- This is the back half of a robot forearm's cover. It must come off without unwiring the frame inside.
- Datum: forearm axis, z = 0 on the base plate, +Y to the back.
- It meets the front half at y = 0. Their common outside is a cone, 103 mm across at z = 0 and 82 mm at z = 131, then a neck that narrows to 48 mm at z = 172.5.
- 2.9 mm screws: two at z = 11.5, at 46° and 134° from +X; one along Y at z = 164.8, onto a flat at y = 18.
- A 30 × 30 × 10 mm fan, holes 24 mm apart, blows inward. Its outlet face is at y = 34, z = 100.
- A 46 mm wide socket panel passes through the wall up to z = 35.
- Two 8 mm wide feet with studs, 7 mm high, pass out at x = ±34.
- The drives inside give off 11 W.
- Yearly need: 20.

At 20 a year a large thin shell with a hood and slots is best printed. I use PA12 with a 1 mm wall, painted gloss black.

The fan reaches back to y = 44, but the cone's inside is only 42.5 mm from the axis at that height. It therefore sits in a square hood that stands out to y = 52.5. This leaves 7.5 mm of air space between fan and grille, and room for two screw bosses. The hood's walls also keep the air from turning back. The grille's slots are 2.5 mm wide. Nine vents of 22 × 2.5 mm, lower down, let warm air out.

Along each seam a 0.8 mm lip reaches 2.5 mm behind the front half and keeps the edges in line.

The top screw sits in an oval pocket with a 1.6 mm floor that bears on the flat. The openings for the panel and the two feet run down to the lower edge, so the shell pulls straight off to the back.

CAD program (CadQuery, mm):

```python
"""Rear shell. Z = 0 is 8 mm below the brief's datum here: the shell's lower edge stands on the base plate at z = FLOOR."""

import math
import cadquery as cq

GAP = 0.3
LARGE_PILOT, LARGE_CLEAR, LARGE_SPOT = 2.3, 3.2, 6  # 2.9 mm thread-forming screws
LARGE_BOSS = 6.4
LARGE_DEPTH = 7.4
SHELL_WALL, LAP, LAP_TOP = 1, 2.5, 157
NECK = [(41, 139), (32.7, 152.3), (28, 162), (25.6, 168.5), (24.4, 175), (24, 180.5)]
POCKET_Z, POCKET_SIZE, POCKET_FLOOR, POCKET_BACK, POCKET_BLEND = 172.8, (5.3, 4.2), 19.6, 18, 0.6
BASE_R = 51.5
BASE_Z = (5, 8)
FLOOR = BASE_Z[1]
STUD_AT = (34, 46.5)
STUD = (3, 10)
EAR_W = 8
SHELL_SCREW_ANGLE, SHELL_SCREW_Z, SHELL_SPOT = 46, 19.5, 0.1
VENT, VENT_Z, VENT_COUNT, VENT_SPAN = (22, 2.5), 60, 9, 64  # slots in the rear shell
FAN = (30, 10)
FAN_PITCH = 24
FAN_Y, FAN_Z, FAN_HOOD, GRILLE = 34, 108, 39, (2.5, 3.5, 8)  # its outlet, and the inner edge of its hood; the grille's slots, their pitch and number
POD_W = 46
POD_TOP = 43
POD_FACE = 52.5
FAR = 60


def block(x, y, z):
    """A box between the given limits."""
    return (
        cq.Workplane("XY")
        .box(x[1] - x[0], y[1] - y[0], z[1] - z[0], centered=False)
        .translate((x[0], y[0], z[0]))
    )


def shell_radius(z):
    return BASE_R + (NECK[0][0] - BASE_R) * (z - FLOOR) / (NECK[0][1] - FLOOR)


SHELL_LEAN = math.atan2(BASE_R - NECK[0][0], NECK[0][1] - FLOOR)


def shell_screw(angle):
    """On the shell's outside, with Z square to it."""
    r, a = shell_radius(SHELL_SCREW_Z), math.radians(angle)
    return cq.Workplane(cq.Plane(
        origin=(r * math.cos(a), r * math.sin(a), SHELL_SCREW_Z),
        xDir=(-math.sin(a), math.cos(a), 0),
        normal=(math.cos(SHELL_LEAN) * math.cos(a), math.cos(SHELL_LEAN) * math.sin(a), math.sin(SHELL_LEAN)),
    ))


def forearm(inset):
    """The forearm's body, this far inside its skin."""
    lean = [math.atan2(a[0] - b[0], b[1] - a[1]) for a, b in zip([NECK[0], *NECK[:-1]], [*NECK[1:], NECK[-1]])]
    neck = [(NECK[0][0] - inset, NECK[0][1] - inset * 0.3), *[(r - inset / math.cos(a), z) for (r, z), a in zip(NECK[1:], lean[1:])]]
    return (
        cq.Workplane("XZ")
        .moveTo(0, neck[-1][1])
        .lineTo(0, FLOOR)
        .lineTo(BASE_R - inset, FLOOR)
        .lineTo(*neck[0])
        .spline(neck[1:], includeCurrent=True)
        .close()
        .revolve(360, (0, 0, 0), (0, 1, 0))
    )


FAN_SEAT = cq.Plane(origin=(0, FAN_Y, FAN_Z), xDir=(-1, 0, 0), normal=(0, 1, 0))
FAN_SCREWS = [(side * FAN_PITCH / 2, side * FAN_PITCH / 2) for side in (-1, 1)]


def fan_hood(body):
    """Holds the fan behind a grille, and keeps its air from turning back."""
    room, inside, (slot, pitch, count) = FAN[0] + 2 * GAP, POD_FACE - FAN_Y - SHELL_WALL, GRILLE
    seat = cq.Workplane(FAN_SEAT)
    walls = (
        seat.workplane(offset=FAN_HOOD - FAN_Y)
        .rect(room + 2 * SHELL_WALL, room + 2 * SHELL_WALL)
        .extrude(POD_FACE - FAN_HOOD)
        .edges("|Y").fillet(2 + SHELL_WALL)
    )
    hollow = cq.Workplane(FAN_SEAT).rect(room, room).extrude(inside).edges("|Y").fillet(2)
    grille = (
        cq.Workplane(FAN_SEAT).workplane(offset=inside)
        .rarray(pitch, 1, count, 1)
        .rect(slot, FAN[0])
        .extrude(SHELL_WALL)
        .intersect(
            cq.Workplane(FAN_SEAT).workplane(offset=inside).circle(FAN[0] / 2 - 0.5).extrude(SHELL_WALL)
        )
    )
    bosses = (
        cq.Workplane(FAN_SEAT).workplane(offset=FAN[1])
        .pushPoints(FAN_SCREWS)
        .circle((LARGE_BOSS + 0.6) / 2)
        .extrude(inside + SHELL_WALL - FAN[1])
    )
    pilots = (
        cq.Workplane(FAN_SEAT).workplane(offset=FAN[1])
        .pushPoints(FAN_SCREWS)
        .circle(LARGE_PILOT / 2)
        .extrude(LARGE_DEPTH)
    )
    return body.union(walls).cut(hollow).cut(grille).union(bosses).cut(pilots)


skin, midway, room, lap_out, lap_in = [forearm(inset) for inset in (0, SHELL_WALL / 2, SHELL_WALL, SHELL_WALL + 0.2, 2 * SHELL_WALL)]

# behind each seam, on the rear half
lap = (
    midway.cut(lap_in)
    .intersect(block((-FAR, FAR), (0.2, LAP), (FLOOR, LAP_TOP)))
    .union(lap_out.cut(lap_in).intersect(block((-FAR, FAR), (-LAP, LAP), (FLOOR, LAP_TOP))))
)

part = (
    cq.Workplane("XZ", origin=(0, POCKET_BACK, POCKET_Z))
    .ellipse(POCKET_SIZE[0] + 1.4, POCKET_SIZE[1] + 1.4)
    .extrude(-15)
    .intersect(midway)
    .union(skin.cut(room))
    .cut(block((-FAR, FAR), (-FAR, 0), (0, 200)))
    .cut(cq.Workplane("XZ", origin=(0, POCKET_FLOOR, POCKET_Z)).ellipse(*POCKET_SIZE).extrude(-15))
)
# the pocket's outer rim
part = part.edges(cq.selectors.NearestToPointSelector((0, NECK[4][0], POCKET_Z))).fillet(POCKET_BLEND)
part = part.cut(cq.Workplane("XZ", origin=(0, 0, POCKET_Z)).circle(LARGE_CLEAR / 2).extrude(-FAR))

for angle in (SHELL_SCREW_ANGLE, 180 - SHELL_SCREW_ANGLE):
    at = shell_screw(angle)
    part = part.cut(at.workplane(offset=-5).circle(LARGE_CLEAR / 2).extrude(10))
    part = part.cut(shell_screw(angle).workplane(offset=-SHELL_SPOT).circle(LARGE_SPOT / 2).extrude(5 + SHELL_SPOT))

for x in (-STUD_AT[0], STUD_AT[0]):  # for the two feet; the shell comes off over their studs and nuts
    part = part.cut(block((x - EAR_W / 2 - GAP, x + EAR_W / 2 + GAP), (0, FAR), (0, BASE_Z[0] + STUD[1] + GAP)))

# the fan's hood, a row of vents and the socket panel's window
part = fan_hood(part.union(lap))
vent = cq.Workplane("XZ", origin=(0, FAR, VENT_Z)).slot2D(*VENT, angle=90).extrude(FAR / 2)
for k in range(VENT_COUNT):
    part = part.cut(vent.rotate((0, 0, 0), (0, 0, 1), VENT_SPAN * (k / (VENT_COUNT - 1) - 0.5)))
part = part.cut(block((-POD_W / 2 - GAP, POD_W / 2 + GAP), (0, FAR), (0, POD_TOP + GAP)))

result = part
```
